The folding propeller of a small drone pushes from the tail, and its hub nut would otherwise stand bare in the airflow. We want it covered by something that comes off with one small screwdriver.

Distances are from the hub's rear face, on the shaft's axis:
- The hub is a bar 10 mm wide, 8 mm thick and 36 mm long, with a blade at each end. The blades' roots come within 10.3 mm of the axis.
- The nut is 8 mm across flats and 6.2 mm high.
- The 5 mm shaft ends 7 mm aft, with an M2 thread 5 mm deep.
- The foam tail ends 11.8 mm ahead and must not be touched.
- It turns at up to 14,200 rpm, must not shift on the hub, and must run in balance.
- Yearly quantity: 5,000.

Speed and the blades set the form: a small, symmetrical dome held on the axis. It is 20 mm across, which leaves 0.3 mm to the blades' roots. PA6 with a 1.1 mm wall is light and survives knocks, and the dome leaves a two-part mould easily.

Two notches, 10.2 mm wide, straddle the hub with 0.1 mm on each side. They key the cap, so the screw only has to hold it on. The rim reaches 9.5 mm ahead of the hub's rear face. It hides the hub's middle and still clears the foam by 2.3 mm.

Inside, a boss comes down to the shaft's end and sits there, clear of the nut. One M2 × 5 screw goes through its 1.2 mm floor, with the head sunk in the dome.

The notches leave two wall tongues 9.7 mm long. At 14,200 rpm the spin loads them with 0.026 MPa. Taken as flat strips they see 0.026 × 9.7² / 2 / 0.2 = 6 MPa, which is low for nylon.

The model, in OpenSCAD:

```openscad
// Spinner cap. A spinner over the nut, keyed by its notches on the hub and screwed to the shaft's end.
// z runs aft along the shaft, with the hub's rear face at z = 58; the hub's length lies along x.

$fn = 96;
eps = 0.01;

DRAFT = 0.6;

SHAFT_END = 65;
HUB_Z = 50;
HUB_THICK = 8;
HUB_WIDE = 10;
CAP_D = 20;
CAP_FRONT = 48.5;  // its rim runs 2.3 clear of the foam tail
CAP_DOME = 11.5;
CAP_WALL = 1.1;
DOME_END = 1.35 * 180 / PI;  // where the dome's arc stops at the flat top

notch = HUB_WIDE / 2 + 0.1;

function steps(a, b, count) = [for (k = [0 : count]) a + (b - a) * k / count];

// A side profile (y, z) drawn along x, to both sides.
module across(points, x) {
    rotate([90, 0, 90])
        linear_extrude(2 * x, center = true)
            polygon(points);
}

// A round boss or core pin with draft, of diameter d at its base.
module peg(d, base, tip, angle = DRAFT) {
    long = abs(tip - base);
    translate([0, 0, base])
        rotate([tip < base ? 180 : 0, 0, 0])
            cylinder(h = long, r1 = d / 2, r2 = d / 2 - long * tan(angle));
}

module cap_form(inset, front = CAP_FRONT) {
    seat = HUB_Z + HUB_THICK;
    r = CAP_D / 2 - inset;
    dome = [for (t = steps(0, DOME_END, 30))
        [(r - 0.2) * cos(t), seat + (CAP_DOME - inset) * sin(t)]];
    rotate_extrude()
        polygon(concat([[0, front], [r, front]], dome, [[0, dome[len(dome) - 1][1]]]));
}

difference() {
    cap_form(0);

    // hollow, around the screw's boss
    difference() {
        cap_form(CAP_WALL, CAP_FRONT - eps);
        peg(7, SHAFT_END + 6, SHAFT_END);
    }

    // notches for the hub
    across([
        [notch + 0.2, CAP_FRONT - eps],
        [notch, HUB_Z + HUB_THICK + 0.2],
        [-notch, HUB_Z + HUB_THICK + 0.2],
        [-notch - 0.2, CAP_FRONT - eps]
    ], CAP_D);

    // screw hole and the recess for its head
    translate([0, 0, SHAFT_END - eps])
        cylinder(h = 2 + eps, d = 2.2);
    peg(4.3, SHAFT_END + 1.2, SHAFT_END + 6, -DRAFT);
}
```
